We need 600 covers a year for a bench instrument that is adjusted from above. Positions are from the centre of the box's rim, which is 152.4 mm square outside.

- A foam gasket, 5 mm thick and 10 mm wide, lies between cover and rim and is squeezed to 3.4 mm.
- The hinge is 150 mm long. Its axis lies 78.95 mm behind the centre and 15 mm below the rim. Its moving leaf is 1.2 mm thick and stands upright, with its outer face 77.7 mm behind the centre and its top 2 mm below the rim.
- In front, a hook 31 mm wide pulls down on an upright edge 1.5 mm thick. The middle of that edge is 82.95 mm in front of the centre and 6.2 mm below the rim. The hook's 2 mm tip goes behind it, leaning 15°.
- The pull is about 45 N; design for 100 N.
- The cover must swing open at least 120° without touching the box.

A folded tray in 1.5 mm DC01 suits 600 a year: laser, press brake, welded corners and powder coat, with no die. The sheet is as thick as the edge the hook takes, so the front skirt itself is rolled outward and up into a lip.

The tray is 158.4 mm square outside, which leaves 1.5 mm between skirt and box. The 1.2 mm hinge leaf fits in that gap and is welded to the rear skirt.

The skirts hang 8.5 mm below the rim, the lip's roll 10 mm. The front skirt's lower edge then swings at 156.8 mm from the hinge axis, and the box's front rim lies at 155.9 mm, so it passes with 0.9 mm to spare. The skirts also stiffen the cover, so one pull in the middle presses the whole front of the gasket.

The lip is 116 mm long, with 1.5 mm reliefs at its ends so that the roll does not tear the skirt. Its 3 mm channel takes the leaning 2 mm tip.

CAD program (CadQuery, mm):

```python
"""Lid. A folded tray whose front skirt is rolled up into a lip. Its top lies on z = 0."""

import cadquery as cq

UP = (True, True, False)
SHEET = 1.5
LID = 158.4
LID_H = 13.4
LID_R = 1.5
CORNER_GAP = 0.2
LIP_L, LIP_UP, LIP_RISE, LIP_RELIEF = 116, 1.5, 0.8, 1.5  # reliefs beside the lip
LIP_Y = -LID / 2 - 2 * LID_R - SHEET / 2


def lid_gore(length):
    """A bend's tapered end, which runs on into the corner. It starts at the origin and lies along x."""
    gore = (
        cq.Workplane("YZ")
        .circle(LID_R + SHEET)
        .circle(LID_R)
        .extrude(length)
        .intersect(cq.Workplane().box(LID_H, LID_H, LID_H, centered=False))
    )
    width, height = LID_R + SHEET, 5 * SHEET
    places = [
        cq.Location((0, 0, 0), (0, 0, 1), angle) * cq.Location((LID_R / 2 + width / 2, height / 2, 0))
        for angle in (120, 160)
    ]
    section = cq.Sketch().push(places).rect(width, height).reset().clean()
    cut = (
        cq.Workplane("YZ", origin=(-length / 3, 0, 0))
        .placeSketch(section)
        .twistExtrude(5 * length / 3, -150)
    )
    return gore.cut(cut)


flat = LID / 2 - SHEET - LID_R
gore = lid_gore(LID_R - CORNER_GAP).translate((flat, flat, -SHEET - LID_R))


def folded_sheet(plane):
    """The top with two opposite skirts, bent down at both ends of the plane's x."""
    outside, inside, bend = LID / 2, LID / 2 - SHEET, -SHEET - LID_R
    return (
        cq.Workplane(plane)
        .moveTo(outside, -LID_H)
        .lineTo(outside, bend)
        .tangentArcPoint((flat, 0), relative=False)
        .lineTo(-flat, 0)
        .tangentArcPoint((-outside, bend), relative=False)
        .lineTo(-outside, -LID_H)
        .lineTo(-inside, -LID_H)
        .lineTo(-inside, bend)
        .tangentArcPoint((-flat, -SHEET), relative=False)
        .lineTo(flat, -SHEET)
        .tangentArcPoint((inside, bend), relative=False)
        .lineTo(inside, -LID_H)
        .close()
        .extrude(flat, both=True)
    )


lid = folded_sheet("YZ").union(folded_sheet("XZ"))

# the skirts run on to close the corners
skirt_h = LID_H - SHEET - LID_R
lid = lid.union(
    cq.Workplane(origin=(0, 0, -LID_H))
    .rarray(1, LID - SHEET, 1, 2)
    .rect(LID, SHEET)
    .extrude(skirt_h)
)
lid = lid.union(
    cq.Workplane(origin=(0, 0, -LID_H))
    .rarray(LID - SHEET, 1, 2, 1)
    .rect(SHEET, LID - 2 * (SHEET + CORNER_GAP))
    .extrude(skirt_h)
)
for angle in (0, 90, 180, 270):
    for end in (gore, gore.mirror("YZ")):
        lid = lid.union(end.rotate((0, 0, 0), (0, 0, 1), angle))

lid = lid.cut(
    cq.Workplane(origin=(0, (SHEET - LID) / 2, -LID_H))
    .box(LIP_L + 2 * LIP_RELIEF, SHEET, LIP_UP, centered=UP)
)
lid = lid.cut(
    cq.Workplane(origin=(0, (SHEET - LID) / 2, -LID_H))
    .rarray(LIP_L + LIP_RELIEF, 1, 2, 1)
    .box(LIP_RELIEF, SHEET, LIP_UP + LIP_RISE, centered=UP)
)
lid = lid.union(
    cq.Workplane(origin=(0, 0, LIP_UP - LID_H))
    .center(0, (SHEET - LID) / 2)
    .rect(LIP_L, SHEET)
    .revolve(180, (0, -LID_R - SHEET / 2, 0), (-1, -LID_R - SHEET / 2, 0))
)
lid = lid.union(
    cq.Workplane(origin=(0, LIP_Y, LIP_UP - LID_H))
    .box(LIP_L, SHEET, LIP_RISE, centered=UP)
)

result = lid
```
